An encoder rides on a motor's shaft with its own bearings. Its housing must not turn, yet must follow the small wobble of the shaft without loading those bearings. The motor's rear face has two M3 threads on an 86 mm circle, left and right of the axis. The encoder's front face, a 46 mm disc, lies 7 mm behind it, with two M3 threads on a 38 mm circle, above and below. A rotating nose with a retaining clip, under 24 mm across, passes through the middle. At assembly the housing must be turned by up to 4 degrees each way to set its zero. All this sits inside a 104 mm bore; 2,000 a year.

The link has to be stiff in rotation, and soft where the housing tilts or moves along the shaft. A thin flat strip does that: it is stiff in its own plane and bends easily out of it. I use hard 301 stainless, 0.3 mm thick, laser-cut and then joggled.

A 47 mm disc lies on the encoder's face, with a 26 mm hole for the nose and clip. Two arms, 18 mm wide, run out left and right, step down by 6.7 mm and end in feet on the motor. The encoder's screws sit above and below, a quarter turn from the feet, so the plate can tilt about both axes.

Each foot has a slot that lets the screw travel 3 mm either way. At 43 mm radius that is the 4 degrees asked. The bends have an inside radius of 1.2 mm, four times the thickness, so the hard strip does not crack. The span is 96 mm.

The part in CadQuery (millimetres):

```python
"""Spring plate. Holds the encoder against turning and yields to the shaft's runout; z = 0 is the underside of its feet."""

import cadquery as cq

COVER_X = 229
CLEAR = {2.5: 2.9, 3: 3.4, 4: 4.5, 5: 5.5, 8: 9}
ENCODER_X = 236
TETHER_T, TETHER_D, TETHER_BORE, TETHER_W, TETHER_R, TETHER_LEG, TETHER_SPAN = 0.3, 47, 26, 18, 1.2, 36, 96
TETHER_SCREW = 3
TETHER_CIRCLE = 38
FOOT_CIRCLE = 86
FOOT_SLOT = 6
TETHER_H = ENCODER_X - COVER_X


t, high, leg, tip, r = TETHER_T, TETHER_H, TETHER_LEG, TETHER_SPAN / 2, TETHER_R
strip = (
    cq.Workplane("XZ")
    .moveTo(0, high - t)
    .lineTo(leg - r, high - t)
    .tangentArcPoint((leg, high - t - r), relative=False)
    .lineTo(leg, t + r)
    .tangentArcPoint((leg + t + r, 0), relative=False)
    .lineTo(tip, 0)
    .lineTo(tip, t)
    .lineTo(leg + t + r, t)
    .tangentArcPoint((leg + t, t + r), relative=False)
    .lineTo(leg + t, high - t - r)
    .tangentArcPoint((leg - r, high), relative=False)
    .lineTo(0, high)
    .close()
    .extrude(TETHER_W / 2, both=True)
    .mirror("YZ", union=True)
)
disc = cq.Workplane("XY").workplane(offset=high - t).circle(TETHER_D / 2).extrude(t)
holes = (
    cq.Workplane("XY")
    .circle(TETHER_BORE / 2)
    .polarArray(TETHER_CIRCLE / 2, 90, 360, 2)
    .circle(CLEAR[TETHER_SCREW] / 2)
    .polarArray(FOOT_CIRCLE / 2, 0, 360, 2)
    .slot2D(FOOT_SLOT + CLEAR[TETHER_SCREW], CLEAR[TETHER_SCREW], 90)
    .extrude(high)
)
plate = strip.union(disc).cut(holes)

result = plate
```
